This part lifts a robot's lamp head. Coordinates run from the head's axis, with y rearward. A 12 mm lead screw passes at (0, -137); its nut hangs below on four M4 screws, 13.5 mm from the screw's axis. Guide brackets bolt on from below with M4 screws at x = ±76 and ±98, y = ±12. A fixed 40 mm pipe passes the middle, under a gland with three M4 screws at 34.5 mm radius. Six M4-tapped posts stand on top at 90 mm radius, and the underside must stay flat there. Round the posts stands the lamp's cage, a tube 212 mm in diameter, whose foot the plate must underlie. A 60 mm fan blows up at (0, -72), with screws ±25 mm about it. A cable chain ends at (60, -62) with screws ±16 mm; a fan lead passes at (-46, -50), and an earth screw sits at (70, -36). Space ends at x = ±111 and y = -165. A stalled lift pushes 300 N at the nut. 120 a year.

All neighbours sit on one level, above or below, so a flat plate joins them: a 216 mm disc with an arm 42 mm wide that reaches forward to the nut. It is laser-cut from 5 mm 5052 aluminium, which keeps the moving mass low. Screw holes are drilled, countersunk and tapped in a jig.

A stall decides the thickness. The highest stress lies across the cable slot, 75 mm from the nut. There the disc is 177 mm wide, and fan hole, slot and chain screws leave about 93. With the width evenly loaded, 300 × 75 / (93 × 25 / 6) = 58 MPa, about a third of the alloy's yield. Fillets of 8 mm ease the arm into the disc.

The pipe's hole is 44 mm, so that only the gland touches the pipe. The six post screws are countersunk from below. The other fixings are M4 threads in the plate, except at the chain, whose end link has threads of its own.

The part in CadQuery (millimetres):

```python
"""Carriage."""

import math
import cadquery as cq

CAGE_D = 212


def polar(r, degrees):
    return r * math.cos(math.radians(degrees)), r * math.sin(math.radians(degrees))


def ring_of(r, count, first=0):
    return [polar(r, first + 360 * k / count) for k in range(count)]


def both(x, *ys):
    """Points on the left and on the right, at each y."""
    return [(side * x, y) for side in (-1, 1) for y in ys]


def about(centres, offsets):
    return [(x + u, y + v) for x, y in centres for u, v in offsets]


CLEAR = {3: 3.4, 4: 4.5, 5: 5.5, 6: 6.6, 10: 11}  # clearance holes, ISO 273 medium
PLATE_T = 5
RISER_D = 40
RISER_PLAY = 4
SCREW_AT = (0, -137)
ANGLE_SCREWS = [(x, y) for x in (76, 98) for y in (-12, 12)]
SCREW_D = 12
NUT_SCREWS = ring_of(13.5, 4, 45)
CARRIAGE_D = CAGE_D + 4
ARM_W = 42
CHAIN_X = 60
CHAIN_Y = -62
CHAIN_R = 38
CHAIN_ENDS = [(CHAIN_X, CHAIN_Y - 2 * CHAIN_R), (CHAIN_X, CHAIN_Y)]
CHAIN_SLOT = (22, 16)
CHAIN_HOLES = both(16, 0)
EARTH_AT = (70, -36)
CAGE_POSTS = ring_of(90, 3)
FLOOR_POSTS = ring_of(90, 3, 60)
GLAND_SCREWS = ring_of(34.5, 3, 30)
AIR_AT = (0, -72)
AIR_BORE = 56
BLOWER_HOLES = both(25, -25, 25)
BLOWER_LEAD = (-46, -50)
GROMMET = (5, 8, 12, 1.5)


def holes(plate, points, d):
    return plate.pushPoints(points).circle(d / 2).cutThruAll()


BLOWER_SCREWS = about([AIR_AT], BLOWER_HOLES)
CARRIAGE_SCREWS, CHAIN_SCREWS = CAGE_POSTS + FLOOR_POSTS, about(CHAIN_ENDS[1:], CHAIN_HOLES)
ANGLE_THREADS = [(side * x, y) for side in (-1, 1) for x, y in ANGLE_SCREWS]
CARRIAGE_THREADS = [*ANGLE_THREADS, *about([SCREW_AT], NUT_SCREWS), *GLAND_SCREWS, *BLOWER_SCREWS, EARTH_AT]

arm = (
    cq.Workplane("XY")
    .center(0, SCREW_AT[1] / 2)
    .rect(ARM_W, ARM_W - SCREW_AT[1])
    .extrude(PLATE_T)
    .edges("|Z")
    .fillet(6)
)


def in_arm_corner(edge):
    c = edge.Center()
    return abs(math.hypot(c.x, c.y) - CARRIAGE_D / 2) < 0.01 and c.y < -1


carriage = (
    cq.Workplane("XY")
    .circle(CARRIAGE_D / 2)
    .extrude(PLATE_T)
    .union(arm)
    .edges("|Z")
    .filter(in_arm_corner)
    .fillet(8)
)
carriage = holes(carriage, [(0, 0)], RISER_D + RISER_PLAY)
carriage = holes(carriage, [SCREW_AT], SCREW_D + 2)
carriage = holes(carriage, [AIR_AT], AIR_BORE)
carriage = carriage.pushPoints([CHAIN_ENDS[1]]).slot2D(*CHAIN_SLOT).cutThruAll()
carriage = holes(carriage, [BLOWER_LEAD], GROMMET[1])
carriage = holes(carriage, CHAIN_SCREWS, CLEAR[4])
carriage = holes(carriage, CARRIAGE_THREADS, 4)

# countersunk from below, where the workplane's y points to -Y
carriage = (
    carriage.faces("<Z")
    .workplane(origin=(0, 0, 0))
    .pushPoints([(x, -y) for x, y in CARRIAGE_SCREWS])
    .cskHole(CLEAR[4], 2 * 1.12 * 4, 90)  # ISO 10642
)

result = carriage
```
